On the left rear corner of a rental floor scrubber, the charging cord needs a loop to be tucked through. The cord is 8 mm thick and goes through doubled. The loop stands on a plastic cover whose outside is a nearly upright cylinder of 66 mm radius; behind it, two M4 inserts lie one above the other, 59 mm above and below the loop's middle. Somebody will trip on the cord, so allow for a 100 N pull straight outward. The place is wet at times, and 800 are made a year.

A bent steel strip does this with no tooling. It is 18 mm wide and 1.5 mm thick, laser cut, bent and powder coated.

The feet lie along the cylinder's straight direction, so they can stay flat; across 18 mm the cover falls away by only 0.6 mm at the edges. A 4.5 mm hole in each foot matches the inserts, 118 mm apart.

Between the feet the strip rises in a 52 mm radius to 28 mm clear, which passes the doubled cord, 16 mm, with room for fingers to push it. Taken as a flat beam held at the screw heads, 110 mm apart, the strip sees 100 x 110 / 8 / (18 x 1.5² / 6) = 204 MPa. That is below the 235 MPa yield, and the arch lowers it further.

The part in FreeCAD (millimetres):

```python
"""Cord loop. The origin is its middle, on the cover's face; y runs up the cover and z out of it."""

import math
import FreeCAD as App
import Part
from FreeCAD import Vector

SIDES = (1, -1)  # upper, lower
CLEAR = {3: 3.4, 4: 4.5, 5: 5.5, 6: 6.6, 8: 9, 10: 11}  # ISO 273 medium
STRAP_HALF = 68


def trace(corners, x):
    """A closed wire through (y, z) corners at x; a third number rounds that corner."""
    points = [Vector(x, c[0], c[1]) for c in corners]
    edges, n, ends = [], len(corners), []
    for k, c in enumerate(corners):
        p = points[k]
        if len(c) > 2:
            r = c[2]
            a = (points[k - 1] - p).normalize()
            b = (points[(k + 1) % n] - p).normalize()
            half = a.getAngle(b) / 2
            middle = (a + b).normalize()
            ends.append((p + a * (r / math.tan(half)), p + middle * (r / math.sin(half) - r), p + b * (r / math.tan(half))))
        else:
            ends.append((p,))
    for k, end in enumerate(ends):
        if len(end) == 3:
            edges.append(Part.Arc(*end).toShape())
        edges.append(Part.makeLine(end[-1], ends[(k + 1) % n][0]))
    return Part.Wire(edges)


def make_cord_loop():
    t = 1.5
    foot, top = STRAP_HALF - 20, 57
    slope = math.atan2(top, foot)
    outer_foot = foot + t * math.tan(slope / 2)
    outer_top = top + t / math.cos(slope)

    path = [(-STRAP_HALF, 0), (-foot, 0, 4), (0, top, 52), (foot, 0, 4), (STRAP_HALF, 0)]
    outer = [(STRAP_HALF, t), (outer_foot, t, 4 - t), (0, outer_top, 52 + t), (-outer_foot, t, 4 - t), (-STRAP_HALF, t)]
    loop = Part.Face(trace(path + outer, -9)).extrude(Vector(18, 0, 0))

    holes = [Part.makeCylinder(CLEAR[4] / 2, 4, Vector(0, s * (STRAP_HALF - 9), -1)) for s in SIDES]
    return loop.cut(holes)


result = make_cord_loop()
Part.show(result)
```
